- Job: the cross-piece of the yoke that holds a rubber track's front idler. The track tensioner pushes on its middle.
- Datum: the idler's axle, on the track's centre line.
- Tensioner: a 30 mm spigot on the centre line, behind it a 55 mm shoulder that bears on the bridge 170 mm behind the axle.
- Yoke arms: one on each side, inner faces 98 mm apart, 80 mm high and centred on the axle's height. The bridge joins them permanently.
- Idler: 145 mm radius, turning between the arms, so 25 mm is free in front of the shoulder.
- Load: 18 kN from the tensioner's recoil spring, with shocks, in mud and water.
- Four are needed a year.

The bridge is a short beam with 18 kN on its middle. Taken as freely supported over 98 mm, it sees 18,000 × 98 / 4 = 441 N m. The weakest section runs through the spigot's hole, where 80 − 30.4 = 49.6 mm of width is left.

At 15 mm thick that gives 441,000 / (49.6 × 15² / 6) = 237 MPa, which S355 carries; the welded ends lower it further. On the same basis a 10 mm plate would reach 533 MPa, too much to leave to the welds. 15 mm also leaves 10 mm to the idler.

The plate is 98 × 80 mm, so it fits between the arms and meets them over their full height for welding. It is laser cut, and the 30.4 mm hole slips over the spigot as cut. The shoulder takes the push, so the hole needs no machining.

The model, in CadQuery:

```python
"""Yoke bridge. The origin is the middle of the plate, 162.5 behind the idler's axle; X points forward to the axle, Y lies along it, Z is up."""

import cadquery as cq

SLIP = 0.4  # the cut hole is this much wider than the tensioner's spigot
IDLER_HUB = 98
YOKE_T = 15


def make_yoke_bridge():
    return (
        cq.Workplane("YZ")
        .rect(IDLER_HUB, 80)
        .circle((30 + SLIP) / 2)
        .extrude(YOKE_T / 2, both=True)
    )


result = make_yoke_bridge()
```
